- Purpose: push a bent needle aside before the point of a sewing hook can strike it. The piece turns with the hook, clockwise from above, at up to 8,000 rpm.
- Datum: hook axis; heights from the hook's flat underside; angles anticlockwise from above.
- Needle: its flank stands at r 18.4, and the guard should just touch it.
- Hook's point: tip at 254°, its underside 8.6 mm high. The guard must act ahead of the tip and below it.
- Mounting: underside of the hook, two M1.6 holes at r 11, 220° and 262°. A step in the underside runs square to the 241° line, 7.5 mm from the axis.
- Between 200° and 249° the hook is cut away outside r 16. Under the point it is cut away too, beyond a straight edge 13.5 mm from the axis, square to the 270° line; the point's underside slopes down from the tip toward its root at 30°.
- Needles vary, so a fitter must be able to adjust the touching face by about a tenth of a millimetre on the machine.
- Oily, 70 °C; 20,000 a year.

The guard has to be hard where the needle rubs and soft where the fitter bends it. It is blanked from 0.8 mm 16MnCr5 strip, flanged in a press, and case hardened only at the blade's tip.

The blade is an upright flange with its outer face at r 18.4, on the needle's flank. It starts at 203° and runs to 257°, so it leads the point. Its top is 7.2 mm high, 1.4 mm under the point, and it rises along a ramp from its heel so that the needle meets no sudden corner.

A flat foot carries two 1.8 mm holes for the M1.6 screws. Its straight edge lies 8 mm from the axis, 0.5 mm clear of the step.

A 1.4 mm slit between foot and blade, from 230° on, leaves the blade as a tongue joined only at its heel. It can then be bent without loosening the foot. The inside bend radius is 1.2 mm, one and a half times the strip.

The part in CadQuery (millimetres):

```python
"""Needle guard."""

from math import cos, radians, sin
import cadquery as cq

BEAK_Z = 12.5
POINT_R = 18.6
SCREW_CLEAR = 1.8
GUARD_R = POINT_R - 0.2  # on the flank of a needle whose scarf is 0.25 deep and clears the point by 0.05
GUARD_T, GUARD_BEND, GUARD_FROM = 0.8, 1.2, 203
BLADE_TO, BLADE_Z, BLADE_HEEL_Z = 257, 7.2, 6
BLADE_RAMP, BLADE_TIP = 2.5, 1
FOOT_R, FOOT_TO = 16.2, 288
FOOT_EDGE = 8
TONGUE_FROM = 230
GUARD_SCREW_R, GUARD_SCREW_AT = 11, (220, 262)
FOOT_AT = sum(GUARD_SCREW_AT) / 2


def polar(r, angle):
    return r * cos(radians(angle)), r * sin(radians(angle))


def radial(angle):
    """A plane through the hook's axis: x is the radius, y the height."""
    return cq.Plane(origin=(0, 0, 0), xDir=polar(1, angle), normal=polar(1, angle - 90))


heel, tip, inside = polar(GUARD_R, GUARD_FROM)[0], polar(GUARD_R, BLADE_TO)[0], GUARD_R - GUARD_T
guard = (
    cq.Workplane(radial(GUARD_FROM))
    .moveTo(FOOT_R, -GUARD_T)
    .lineTo(inside - GUARD_BEND, -GUARD_T)
    .tangentArcPoint((GUARD_R, GUARD_BEND), relative=False)
    .lineTo(GUARD_R, BLADE_Z)
    .lineTo(inside, BLADE_Z)
    .lineTo(inside, GUARD_BEND)
    .tangentArcPoint((inside - GUARD_BEND, 0), relative=False)
    .lineTo(FOOT_R, 0)
    .close()
    .revolve(BLADE_TO + 1 - GUARD_FROM, (0, 0, 0), (0, 1, 0))
)

# the blade rises from its heel, and ends just under the point
trim = (
    cq.Sketch()
    .polygon([
        (heel - BLADE_RAMP, 2 * BLADE_HEEL_Z - BLADE_Z), (heel + BLADE_RAMP, BLADE_Z), (tip, BLADE_Z),
        (tip, -BEAK_Z), (0, -BEAK_Z), (0, BEAK_Z), (heel - BLADE_RAMP, BEAK_Z),
        (heel - BLADE_RAMP, 2 * BLADE_HEEL_Z - BLADE_Z),
    ])
    .vertices(cq.selectors.BoxSelector((heel, 0, -1), (tip + 1, BLADE_Z + 1, 1)))
    .fillet(BLADE_TIP)
)
guard = guard.cut(cq.Workplane("XZ").placeSketch(trim).extrude(GUARD_R + 1))

foot = (
    cq.Workplane(radial(GUARD_FROM))
    .polyline([(FOOT_EDGE - 1, -GUARD_T), (FOOT_R, -GUARD_T), (FOOT_R, 0), (FOOT_EDGE - 1, 0)])
    .close()
    .revolve(FOOT_TO - GUARD_FROM, (0, 0, 0), (0, 1, 0))
)
edge = (
    cq.Workplane("XY")
    .box(FOOT_EDGE, 2 * GUARD_R, 4 * GUARD_T, centered=(False, True, True))
    .rotate((0, 0, 0), (0, 0, 1), FOOT_AT)
)
guard = guard.union(foot).cut(edge)

# a slit frees the blade from the foot
middle = (TONGUE_FROM + FOOT_TO) / 2
slit = (
    cq.Workplane("XY")
    .moveTo(*polar(FOOT_R, TONGUE_FROM))
    .threePointArc(polar(FOOT_R, middle), polar(FOOT_R, FOOT_TO))
    .tangentArcPoint(polar(inside, FOOT_TO), relative=False)
    .threePointArc(polar(inside, middle), polar(inside, TONGUE_FROM))
    .tangentArcPoint(polar(FOOT_R, TONGUE_FROM), relative=False)
    .close()
    .extrude(GUARD_BEND, both=True)
)
screws = (
    cq.Workplane("XY")
    .pushPoints([polar(GUARD_SCREW_R, a) for a in GUARD_SCREW_AT])
    .circle(SCREW_CLEAR / 2)
    .extrude(-GUARD_T)
)

result = guard.cut(slit).cut(screws)
```
